Reinforces the end of a strut between the legs of a spraying drone, where a bolt would otherwise bear on thin walls.

- The strut is an aluminium tube, 16 mm outside with a 1.5 mm wall. Its end is the datum.
- An M5 bolt crosses the strut 7.65 mm from that end.
- The strut's end sits between two plastic cheeks, 20 mm apart at their closest, which the bolt draws together.
- The bolt puts up to 1 kN along the strut, in either direction. The sleeve must share that load with the strut, and not only fill the gap.
- Spray, washing and vibration must not loosen it.
- 2,000 a year are needed.

Strut and cheeks leave a ring 2 mm thick, so a piece of tube does the job. It measures 20 mm outside, which fills the cheeks, with a 1.9 mm wall. The 16.2 mm bore leaves 0.1 mm all round for adhesive.

With it, the 5 mm bolt bears on 2 × (1.5 + 1.9) mm of wall. At 1 kN that is 29 MPa, where the strut alone would see 67.

The length is the free choice. At 46 mm the bond covers π × 16 × 46 = 2,300 mm², and 1 kN shears it at only 0.4 MPa. Most of that length lies inward of the bolt, so the strut's wall is backed well past the cheeks.

It is 6061-T6 like the strut, so the two don't corrode each other. Tube with a 1.9 mm wall isn't a stock size, so it is sawn from 20 × 2 mm tube and its bore is reamed from 16 to 16.2 mm. One 5.5 mm cross hole, drilled in a jig, is the rest of the work. It is powder-coated, but its bore and the 18 mm of its outside that go between the cheeks are masked, and so are the last 46 mm of the strut. A coat of some 0.07 mm on each face would fill the gap for the adhesive, and make the sleeve 0.14 mm too wide for the cheeks. The masked faces keep the coater's pretreatment against corrosion.

The model, in build123d:

```python
"""Brace sleeve. Doubles the wall of the brace, which is the strut, under the clamp's bolt.

x runs along the strut from its middle, so that its end, the brief's datum, lies at x = 190. The leg's sizes only serve to place that end and the bolt.
"""

from math import cos, radians, sin
from build123d import *

CLEAR = {3: 3.4, 4: 4.5, 5: 5.5, 6: 6.6, 8: 9.0}
FRAME_H = 76
HALF_H = FRAME_H / 2
PLATE_T = 8
LEG_TOP = (174, 234, -HALF_H - PLATE_T)  # where the leg's axis starts, under the drone's frame
LEG_SPLAY = 9
LEG_RAKE = 15
BRACE_DOWN = 245
FERRULE_D, FERRULE_WALL, FERRULE_L = 20, 1.9, 46  # the sleeves on the braces' ends
BAND_BOLT = 29


def hole(at, along, d, depth, **more):
    return dict(at=tuple(at), along=tuple(along), d=d, depth=depth, **more)


def rod(at, along, d, length):
    return Solid.make_cylinder(d / 2, length, Plane(at, z_dir=along))


def drill(holes):
    cuts = []
    for h in holes:
        way = Vector(h["along"]).normalized()
        start = Vector(h["at"]) - way * h.get("above", 1)
        cuts.append(rod(start, way, h.get("ream", h["d"]), h["depth"] + h.get("above", 1)))
        if "tap" in h:
            cuts.append(rod(start, way, h["tap"], h["tap_depth"] + h.get("above", 1)))
    if cuts:
        add(cuts, mode=Mode.SUBTRACT)


def polar(r, angle):
    return r * cos(radians(angle)), r * sin(radians(angle))


def on(place, x=0, y=0, z=0):
    return (place * Pos(x, y, z)).position


def way_of(place, v):
    return on(place, *v) - place.position


X = Vector(1, 0, 0)
Y = Vector(0, 1, 0)
LEG_WAY = Vector(0, *polar(1, LEG_RAKE - 90))
LEG_PLANE = Pos(LEG_TOP[0], 0, LEG_TOP[2]) * Rot(0, -LEG_SPLAY, 0)  # the right leg in the frame


def down_leg(sx, sy, length):
    """A place so far down the leg at that corner; z runs down the leg and x outward."""
    way = way_of(LEG_PLANE, LEG_WAY)
    at = Vector(LEG_TOP) + way * length
    way = Vector(sx * way.X, sy * way.Y, way.Z)
    return Location(Plane((sx * at.X, sy * at.Y, at.Z), x_dir=X * sx - way * (sx * way.X), z_dir=way))


BRACE_END = on(down_leg(1, 1, BRACE_DOWN), -BAND_BOLT)
BRACE_L = 2 * round(BRACE_END.X + 8)
FERRULE_HOLES = [hole((BRACE_END.X, -FERRULE_D / 2, 0), Y, CLEAR[5], FERRULE_D + 1)]

with BuildPart() as p:
    with BuildSketch(Plane.YZ.offset(BRACE_L / 2)):
        Circle(FERRULE_D / 2)
        Circle(FERRULE_D / 2 - FERRULE_WALL, mode=Mode.SUBTRACT)
    extrude(amount=-FERRULE_L)
    drill(FERRULE_HOLES)

result = p.part
```
